Wet fruit crates stand above the electrics in a robot's cabinet. Nothing may drip through. Design the tray between them.

Zero is the cabinet's middle, at the top of the four brackets that carry the tray; y runs to the rear.

- Brackets: M6 screws at x ±250, y ±280.
- Posts fill the corners beyond x ±230 and y ±300.
- Side panels stand at x ±266, the rear panel at y +336. Wires behind the front panel need everything before y −321.
- Keep below z +20. Boxes below reach z −105.
- A bought hose outlet with gasket, thread M16, goes in at x −88, y +278, with its hose straight down.

Water comes in splashes, a cup at a time, while the trolley stands nearly level. The material must resist flame, as live parts lie below. Yearly need: 20.

A folded tray would need sealed corners, and here there are twelve because of the posts. Vacuum forming gives a closed pan from one sheet over one cheap tool. I take flame-retardant ABS, 3 mm thick.

The outline follows the room: 528 mm wide and 653 mm long, stepped round the posts with 4 mm to spare. A rim 17 mm high runs all round without a gap. It leans out 5°, so the sheet leaves the tool.

Inside the rim lies a flat ledge, just over 40 mm wide at the sides, which rests on the brackets. From there the floor falls 14 mm to a 40 mm sump round the outlet. The longest way down is about 630 mm, a slope of 1.3°, so a tilted trolley may hold a little water.

The screw holes are the only ones besides the drain. They lie up on the ledge, 8 mm wide for M6, and need sealing washers.

The model, in CadQuery:

```python
"""Drip tray."""

import math
import cadquery as cq

SIDES = (-1, 1)
BAR = 40
CAB_W = 540
CAB_Y = (1000, 1680)
PANEL_T = 2
PANEL_INSET = 2
INNER_X = CAB_W / 2 - BAR
DRIP_RIM = 17
DRIP_WIRE_WAY = 17
DRIP_T = 3
DRIP_DRAFT = 5
DRIP_PLAY = 2
DRIP_LEDGE = (48, 12)
DRIP_FALL = 14
DRAIN_AT = (-88, 1618)
DRAIN_SUMP = 40
DRAIN_THREAD = (16, 12)


def both_sides(points):
    """An outline from its right half."""
    return [*points, *((-x, y) for x, y in points[::-1] if x), points[0]]


def centred(size):
    return -size / 2, size / 2


POST_X = CAB_W / 2 - BAR / 2
CAB_MIDDLE = sum(CAB_Y) / 2
SIDE_SPAN = CAB_Y[1] - CAB_Y[0] - 2 * BAR
DRIP_X = CAB_W / 2 - PANEL_INSET - PANEL_T - DRIP_PLAY
DRIP_Y = (CAB_Y[0] + PANEL_INSET + PANEL_T + DRIP_WIRE_WAY - CAB_MIDDLE, CAB_Y[1] - PANEL_INSET - PANEL_T - DRIP_PLAY - CAB_MIDDLE)
DRIP_NOTCH = (INNER_X - 2 * DRIP_PLAY, SIDE_SPAN / 2 - 2 * DRIP_PLAY)  # round the posts
DRIP_SCREWS = [(side * POST_X, end * (SIDE_SPAN / 2 - 20)) for side in SIDES for end in SIDES]
DRAIN = (DRAIN_AT[0], DRAIN_AT[1] - CAB_MIDDLE)


def drip_form(inset, top):
    """The pan's outside or, set in by its wall, its inside: a closed rim, a ledge, and a floor that falls from all sides to the sump."""
    draft = math.radians(DRIP_DRAFT)
    less = (DRIP_RIM - inset) * math.tan(draft) + inset / math.cos(draft)
    (x, y), side, front, rear = (size - less for size in DRIP_NOTCH), DRIP_X - less, DRIP_Y[0] + less, DRIP_Y[1] - less

    def in_notch(v):
        return math.dist((abs(v.X), abs(v.Y)), (x, y)) < 1

    plan = (
        cq.Sketch()
        .polygon(both_sides([(x, front), (x, -y), (side, -y), (side, y), (x, y), (x, rear)]))
        .vertices()
        .filter(lambda v: not in_notch(v))
        .fillet(9 - inset)
        .reset()
        .vertices()
        .filter(in_notch)
        .fillet(7 + inset)
        .reset()
    )
    pan = (
        cq.Workplane("XY", origin=(0, 0, inset))
        .placeSketch(plan)
        .extrude(top - inset, taper=-DRIP_DRAFT)
        .faces("<Z")
        .edges()
        .fillet(2 * DRIP_T - inset)
    )

    brink = (
        cq.Sketch()
        .polygon(both_sides([(DRIP_X - DRIP_LEDGE[0], DRIP_Y[0] + DRIP_LEDGE[1]), (DRIP_X - DRIP_LEDGE[0], DRIP_Y[1] - DRIP_LEDGE[1])]))
        .vertices()
        .fillet(15)
        .reset()
    )
    sump = (
        cq.Sketch()
        .polygon(both_sides([(DRAIN_SUMP / 2, k) for k in centred(DRAIN_SUMP)]))
        .vertices()
        .fillet(15)
        .reset()
    )
    fall = (
        cq.Workplane("XY", origin=(0, 0, inset))
        .placeSketch(brink, sump.moved(cq.Location((*DRAIN, -DRIP_FALL))))
        .loft(ruled=True)
    )
    return pan.union(fall)


def make_drip_tray():
    return (
        drip_form(0, DRIP_RIM)
        .cut(drip_form(DRIP_T, DRIP_RIM + 1))
        .copyWorkplane(cq.Workplane("XY", origin=(0, 0, DRIP_T)))
        .pushPoints(DRIP_SCREWS)
        .hole(8)
        .pushPoints([DRAIN])
        .hole(DRAIN_THREAD[0] + 0.5)
    )


result = make_drip_tray()
```
